Background: in a delivery robot, each rear caster hangs under a small steel plate held above the chassis floor. Three of these posts join that plate to the floor.

Requirements:
- Hold the two facing surfaces 59 mm apart.
- Both plates are 6 mm thick, with a 6.6 mm hole on the post's axis for an M6 x 16 screw from outside.
- The caster pushes its plate up, away from the floor, so the post is pulled: up to 400 N when a wheel meets a sill.
- Stay within 13 mm of the axis; the battery is beside it.
- A fitter must be able to hold the post while either screw is tightened.
- Dry indoor use; 1,200 a year.

The post is a pulled spacer, so its length and its threads matter most. It is turned from 16 mm aluminium bar, faced to 59 mm and chamfered 0.5 mm at both ends.

Each end is tapped M6, 15 mm deep. A 16 mm screw through a 6 mm plate reaches 10 mm in, so it never bottoms. The tap drill goes 19 mm deep and leaves solid metal in the middle.

A round post would spin with its screw. A 4 mm cross hole at mid-length takes a bar that holds it. The hole also makes the weakest section: 201 − 64 = 137 mm², which 400 N loads to 3 MPa. Aluminium is ample, and it taps quickly at this number.

The model, in build123d:

```python
"""Bridge post."""

from math import radians, tan
from build123d import *

UP = (0, 0, 1)
DOWN = (0, 0, -1)
FRONT = (0, -1, 0)
ON = (Align.CENTER, Align.CENTER, Align.MIN)
UNDER = (Align.CENTER, Align.CENTER, Align.MAX)
FAR = 1500
TAP_DRILL = {3: 2.5, 4: 3.3, 5: 4.2, 6: 5, 8: 6.8}
FLOOR_Z = 40
FLOOR_T = 6
FLOOR_TOP = FLOOR_Z + FLOOR_T
POST_D = 16
POST_TAP = 15
POST_DRILL = 19
TOMMY_D = 4
CASTER_H = 105
BRIDGE_POST_L = CASTER_H - FLOOR_TOP
LEAD_IN = 0.5


def at(point, way=UP, across=None):
    """A place whose z axis points along way."""
    return Location(Plane(point, x_dir=across, z_dir=way))


def upright(x, y, z):
    """A place that faces the front: its x is to the right, its y is up."""
    return at((x, y, z), FRONT, (1, 0, 0))


def drill(spots, d, depth=FAR, place=Location()):
    """Holes in the part being built, reaching depth to both sides of the place."""
    with Locations(*[place * Pos(*spot) for spot in spots]):
        Cylinder(d / 2, 2 * depth, mode=Mode.SUBTRACT)


def blind(spots, d, depth, place=Location()):
    """Blind holes below the place, ending in the drill's point."""
    with Locations(*[place * Pos(*spot) for spot in spots]):
        Cylinder(d / 2, depth, align=UNDER, mode=Mode.SUBTRACT)
        with Locations((0, 0, -depth)):
            Cone(0, d / 2, d / 2 / tan(radians(59)), align=UNDER, mode=Mode.SUBTRACT)


def tap(spots, size, depth, drilled, place=Location()):
    blind(spots, TAP_DRILL[size], drilled, place)
    drill(spots, size, depth, place)


length = BRIDGE_POST_L

with BuildPart() as post:
    Cylinder(POST_D / 2, length, align=ON)
    chamfer(post.edges().filter_by(GeomType.CIRCLE), LEAD_IN)
    for end in (at((0, 0, 0), DOWN), Pos(0, 0, length)):
        tap([(0, 0)], 6, POST_TAP, POST_DRILL, end)
    drill([(0, length / 2)], TOMMY_D, place=upright(0, 0, 0))  # a bar in it holds the post against its screws

result = post.part
```
